A servo motor reaches into its gearbox with a tube that carries the front bearing's cover and houses a brake. Design that tube.

Datum: the motor's flange face, forward positive.
- Behind: an aluminium housing with a seat 100.3 mm across and 5.5 mm deep, reaching back from the datum. An O-ring 98 × 1.5 must seal there.
- In front: an aluminium cover with a spigot 98.33 mm across, ending at 47 mm; its rim, 100.6 mm across, begins at 53.2 mm. The cover brings its own O-ring.
- Inside: brake and screws fill a 94.5 mm circle.
- Outside: gearbox opening of 108 mm, with the motor shifted up to 1 mm off centre; hot oil.
- Load: 1,600 N sideways at 43.5 mm, reversing. Three screws clamp cover, tube and housing with 2,500 N each.
- The two seats must run true to each other.
- 3,000 a year.

Clamping alone cannot hold this tube: 7,500 N at an oily friction of 0.1 resists 750 N, and the bearing pushes with 1,600 N. So the rear spigot is 100.38 mm, 0.08 mm larger than its seat, and is shrunk in. The front seat is 98.3 mm, which makes the cover's spigot 0.03 mm tight.

Steel tube S355 is dense against oil and stiff where the wall is only 2.2 mm, round the cover. Turning both seats in one chucking keeps them true. Nickel plating keeps rust off.

- The bore is 95 mm, just clear of brake and screws, and leaves a shoulder at 47 mm for the cover.
- The outside tapers from 105 mm at the flange to 102.6 mm in front, inside the opening even when shifted.
- The O-ring groove is 2 mm wide with a 98 mm floor. The 1.5 mm of wall under it sees about 7 MPa of bending.
- The front edge stops at 52.5 mm, short of the cover's rim, so the cover seats on the shoulder.

CAD program (build123d, mm):

```python
"""Nose. It is turned about z, with z = 0 on the flange face; forward is negative here, against the brief's count."""

from build123d import *

LEAD_IN = 0.5
NOSE_SEAT_D, NOSE_SEAT_DEEP = 100.3, 5.5  # for O-ring 98 x 1.5
NOSE_FRONT, NOSE_FRONT_D, NOSE_ROOT_D = -52.5, 102.6, 105
NOSE_BORE, COVER_SEAT_D, COVER_SEAT = 95, 98.3, -47  # for O-ring 96 x 1.5
NOSE_SHRINK = 0.08  # the nose is shrunk into the housing, so that the reversing tooth force cannot shift it on its oily shoulder
CORD_GROOVE_W = 2
CORD_GROOVE_DEEP = 1.15
NOSE_GROOVE = 1.5


def half_section(points):
    """The half section of a turned shape, from (radius, station) corners."""
    with BuildSketch(Plane.XZ) as section:
        with BuildLine():
            Polyline(*points, close=True)
        make_face()
    return section.sketch


def ring(bore, outside, start, end):
    return half_section([(bore / 2, start), (outside / 2, start), (outside / 2, end), (bore / 2, end)])


NOSE_SPIGOT_R, NOSE_END = (NOSE_SEAT_D + NOSE_SHRINK) / 2, NOSE_SEAT_DEEP - 0.3
NOSE_OUTSIDE = [(NOSE_FRONT_D / 2 - 0.4, NOSE_FRONT), (NOSE_FRONT_D / 2, NOSE_FRONT + 0.4), (NOSE_ROOT_D / 2, 0)]
NOSE_SPIGOT = [(NOSE_SPIGOT_R - LEAD_IN, NOSE_END), (NOSE_SPIGOT_R, NOSE_END - LEAD_IN), (NOSE_SPIGOT_R, 0), (NOSE_ROOT_D / 2, 0)]
NOSE_INSIDE = [(COVER_SEAT_D / 2 + LEAD_IN, NOSE_FRONT), (COVER_SEAT_D / 2, NOSE_FRONT + 2 * LEAD_IN), (COVER_SEAT_D / 2, COVER_SEAT), (NOSE_BORE / 2, COVER_SEAT), (NOSE_BORE / 2, NOSE_END)]
NOSE_GROOVE_D = NOSE_SEAT_D - 2 * CORD_GROOVE_DEEP

with BuildPart() as nose:
    revolve(half_section([*NOSE_OUTSIDE, *NOSE_SPIGOT[-2::-1], *NOSE_INSIDE[::-1]]), Axis.Z)
    revolve(ring(NOSE_GROOVE_D, NOSE_ROOT_D, NOSE_GROOVE, NOSE_GROOVE + CORD_GROOVE_W), Axis.Z, mode=Mode.SUBTRACT)

result = nose.part
```
